The frame under a laboratory shaker shows raw tube ends at the front, and the cabinet above is wider than the frame. A strip is wanted that hides both. Measure x from the middle, y backward from the cabinet's front sheet and z from the bench.

- The cabinet reaches to x = ±535 mm, and its lower edge is at z = 130 mm.
- The frame's front lies at y = 3 mm, from z = 90 to 130 mm. A cross tube fills it out to x = ±441 mm; two open tube ends follow, out to x = ±491 mm.
- The strip's front should be level with the cabinet's front sheet.
- The cross tube offers two M6 threads at x = ±422 mm, z = 110 mm.
- It carries nothing, but allow for a knock of 100 N at either end.
- 800 a year.

A flat bar does this job without a bend. The strip is S235, 40 x 3 mm, sawn to 1,070 mm, drilled and powder coated. Its height is that of the tubes, its length that of the cabinet, and its 3 mm fill the step between frame and front sheet.

The ends need the thickness too. Beyond the side tubes, 44 mm of strip stand free. A knock of 100 N at the tip gives 100 x 44 = 4,400 N mm on a section modulus of 40 x 3² / 6 = 60 mm³, or 73 MPa, and the strip springs back. Flat sheet of 1 mm would see 660 MPa and stay bent.

Two 6.6 mm holes at x = ±422 mm take the M6 screws. The strip lies against the cross tube and the tube ends over most of its length, so two screws hold it flat.

CAD program (build123d, mm):

```python
"""Fascia. Here z = 0 is the strip's mid-height, 110 mm above the bench."""

from build123d import *

def both(*places):
    """Each place and its mirror image across x = 0, the left one first."""
    return [(side * x, *rest) for x, *rest in places for side in (-1, 1)]


CLEAR = {3: 3.4, 4: 4.5, 5: 5.5, 6: 6.6}  # clearance holes
TUBE_H = 40
FASCIA_T, FASCIA_SCREW_X = 3, 422
HALF = 535
X, Y, Z = Vector(1, 0, 0), Vector(0, 1, 0), Vector(0, 0, 1)
CUT = Mode.SUBTRACT


def raise_sketch(sketch, axis, span, mode):
    plane = Plane.YZ if axis == X else Plane.XZ if axis == Y else Plane.XY
    extrude(Pos(axis * span[0]) * (plane * sketch), span[1] - span[0], dir=axis, mode=mode)


def pads(axis, places, size, span, radius=0, mode=Mode.ADD):
    with BuildSketch() as drawn, Locations(*places):
        RectangleRounded(*size, radius) if radius else Rectangle(*size)
    raise_sketch(drawn.sketch, axis, span, mode)


def rounds(axis, places, d, span, mode=Mode.ADD):
    with BuildSketch() as drawn, Locations(*places):
        Circle(d / 2)
    raise_sketch(drawn.sketch, axis, span, mode)


def holes(axis, places, d, span):
    rounds(axis, places, d, span, CUT)


def block(x, y, z, mode=Mode.ADD):
    pads(Z, [(sum(x) / 2, sum(y) / 2)], (abs(x[1] - x[0]), abs(y[1] - y[0])), z, mode=mode)


def about(middle, size):
    return middle - size / 2, middle + size / 2


with BuildPart() as p:
    block((-HALF, HALF), (0, FASCIA_T), about(0, TUBE_H))
    holes(Y, both((FASCIA_SCREW_X, 0)), CLEAR[6], (0, FASCIA_T))

result = p.part
```
